- Closes the rear of a gripper's air cylinder and stops the piston. Heights are measured from the wrist face.
- Housing: 65 mm bore, with a shoulder at 11.15.
- A DIN 472 ring, 2.5 mm thick, lies from 2.5 to 5 and holds the cap in. Its lugs reach inward to 26.4 mm from the axis and need room to be squeezed.
- The wrist's spigot fills the bore up to 2 mm.
- The piston's 24 mm pad must land at 11. From it, a 13 mm screw head sticks out 6.1 mm toward the wrist.
- Seal: O-ring 61.5 x 2.
- Air at 0.6 MPa pushes the cap onto the ring with 2.0 kN, 60 times a minute, from -10 to 60 °C.
- 1,500 a year.

Everything here is round and the load is modest, so the cap is turned from 6061-T6 bar and hard anodised against the piston's knocks.

The disc is 6 mm thick, from the ring at 5 to the piston stop at 11. That leaves 0.15 mm to the shoulder, so the ring can spring into its groove. At 64.86 mm across it slides into the bore, and a groove 61.7 mm in diameter and 2.7 wide squeezes the O-ring about 18%.

The screw head needs a pocket 15 mm wide and 6.5 deep, which is deeper than the disc. A 46 mm boss, 2 mm high, therefore backs it on the wrist side and leaves 1.5 mm of metal behind the pocket. The boss stands inside the ring with 3.4 mm to the lugs for squeezing, and ends 1 mm short of the spigot. Edges are broken by 0.3 mm to spare the bore.

CAD program (build123d, mm):

```python
"""Rear cap. Plugs the bore between its shoulder and the retaining ring

Z runs from the wrist toward the piston; z = 0 is the disc's face on the ring, 5 mm from the wrist face.
"""

from build123d import *

EDGE = 0.3  # broken edges and small lead-ins
RECESS_D = 65
CAP_T = 6
CAP_D = RECESS_D - 0.14
CAP_GROOVE_D = 61.7
CAP_GROOVE_W = 2.7
CAP_POCKET_D, CAP_POCKET_DEPTH = 15, 6.5  # clears the bolt's head
CAP_BOSS_D, CAP_BOSS_H = 46, 2  # stands inside the retaining ring, with room to squeeze it
UP = (Align.CENTER, Align.CENTER, Align.MIN)
DOWN = (Align.CENTER, Align.CENTER, Align.MAX)

with BuildPart() as cap:
    Cylinder(CAP_D / 2, CAP_T, align=UP)
    chamfer(cap.edges().group_by(Axis.Z)[0], EDGE)
    Cylinder(CAP_BOSS_D / 2, CAP_BOSS_H, align=DOWN)
    with Locations((0, 0, CAP_T)):
        Hole(CAP_POCKET_D / 2, CAP_POCKET_DEPTH)
    levels = cap.edges().filter_by(GeomType.CIRCLE).group_by(Axis.Z)
    chamfer(levels[0] + levels[-1], EDGE)
    with BuildSketch(Plane.XY.offset(CAP_T / 2)):
        Circle(CAP_D)
        Circle(CAP_GROOVE_D / 2, mode=Mode.SUBTRACT)
    extrude(amount=CAP_GROOVE_W / 2, both=True, mode=Mode.SUBTRACT)

result = cap.part
```
